Campers repair leather and canvas with this fold-out piercing blade, which must also carry a thread through the hole and bear a 50 N push along its length. Shut in the handle, with x along it, y into it and the pivot as datum, the blade turns on a 3.97 mm pin, lands on a steel floor at y = 9 beyond x = 14, and shows a magnet a flat at y = 7.2 from x = 6 to 14. Opened by 180 degrees, its back meets a stop at (9, -4.1) in the same coordinates, and a lock nose, which has ridden its tail at 8.5 mm radius, bears on an end face from (-5.15, -4.1) to (-5.5, -6.5). It may be 2 mm thick, between two 0.2 mm spacers in a full stack, and the yearly need is 100,000.

A piercing blade needs a slim point and a body that does not bend. I blank it from 2 mm 420 stainless and harden it to 52 HRC. The point lies 45.8 mm from the pivot, and the body deepens to about 6 mm near the handle, so a 50 N push is a light load.

One long edge is ground from one face only, at 16 degrees and right across the body. It leaves an edge nearly on the other face, which cuts as the awl is twisted and opens the hole.

A 1 mm eye for the thread sits 24.2 mm from the pivot, where the body is still wide. It is drilled, since a hole half as wide as the sheet is thick would be hard on a punch.

The tang follows the given floor, magnet, stop and lock faces. Bore, edge and lock face are ground after hardening, and the awl is passivated.

CAD program (FreeCAD, mm):

```python
"""Awl."""

import FreeCAD as App
import Part
from FreeCAD import Vector
from math import cos, radians, sin, tan


def turned(point, angle):
    x, y, a = point[0], point[1], radians(angle)
    return x * cos(a) - y * sin(a), x * sin(a) + y * cos(a)


def polar(r, angle):
    return turned((r, 0), angle)


WALL = 1
BACK = 10
CEILING = BACK - WALL
PIVOT_D = 4
KICK_Y = 7.2
LOBE_R = 8.5
SPINE_Y = -4.1
LOCK_X, LOCK_SLOPE = 5.15, 9  # the lock face leans 4 degrees more than the nose's path: a wedge that locks itself


def on_lock_face(y):
    return LOCK_X + (y + SPINE_Y) * tan(radians(LOCK_SLOPE)), y


KICK = [(14, KICK_Y, 0.5), (6, KICK_Y, 0.6)]
LOCK_FACE = [(*turned(on_lock_face(y), 180), 0.3) for y in (6.5, -SPINE_Y)]
TANG = [(6, -SPINE_Y, 1), (-9.35, -SPINE_Y, 4.6), (*polar(LOBE_R / cos(radians(17)), 207), 8.3), *LOCK_FACE, (10.2, SPINE_Y, 1)]
HUMP = (14.4, CEILING, 0.5)  # lands on the steel web, which takes the hand's grip on a shut implement
AWL = KICK + TANG + [(24, -3.2, 30), (38.5, -2.4, 16), (45.8, 1.8), (20, 3.1, 2), (18.2, CEILING, 1), HUMP]
AWL_EYE, AWL_EYE_D = (24.2, -0.7), 1
THICK = 2
BEVEL = ([(47, 1.75), (21, 3.05)], -0.95, 16)


def outline(corners):
    """The closed wire through a list of corners, each (x, y) or (x, y, radius)."""
    points = [Vector(c[0], c[1], 0) for c in corners]
    edges = []
    first = last = None
    for i, corner in enumerate(corners):
        p = points[i]
        r = corner[2] if corner[2:] else 0
        start = end = p
        if r:
            u = (points[i - 1] - p).normalize()
            v = (points[(i + 1) % len(points)] - p).normalize()
            half = u.getAngle(v) / 2
            start, end = p + u * (r / tan(half)), p + v * (r / tan(half))
            middle = p + (u + v).normalize() * (r / sin(half) - r)
        if i:
            edges.append(Part.makeLine(last, start))
        else:
            first = start
        if r:
            edges.append(Part.Arc(start, middle, end).toShape())
        last = end
    edges.append(Part.makeLine(last, first))
    return Part.Wire(edges)


def wheel(edge, z, angle, top):
    """What the grinding wheel takes away along one bevel of a plate whose faces lie at +-top."""
    start, end = (Vector(x, y, z) for x, y in edge)
    along = end - start
    across = Vector(-along.y, along.x, 0).normalize()
    rise = top + 0.05 - z
    profile = [(-0.5, -0.5 * tan(radians(angle))), (rise / tan(radians(angle)), rise), (-0.5, rise)]
    points = [start + across * x + Vector(0, 0, y) for x, y in profile]
    return Part.Face(Part.makePolygon(points + points[:1])).extrude(along)


# the plate with its pivot hole and its eye
awl = Part.Face(outline(AWL)).extrude(Vector(0, 0, THICK))
awl.translate(Vector(0, 0, -THICK / 2))
pivot = Part.makeCylinder(PIVOT_D / 2, THICK + 2, Vector(0, 0, -THICK / 2 - 1))
eye = Part.makeCylinder(AWL_EYE_D / 2, THICK + 2, Vector(*AWL_EYE, -THICK / 2 - 1))
awl = awl.cut(pivot).cut(eye)

result = awl.cut(wheel(*BEVEL, THICK / 2))
Part.show(result)
```
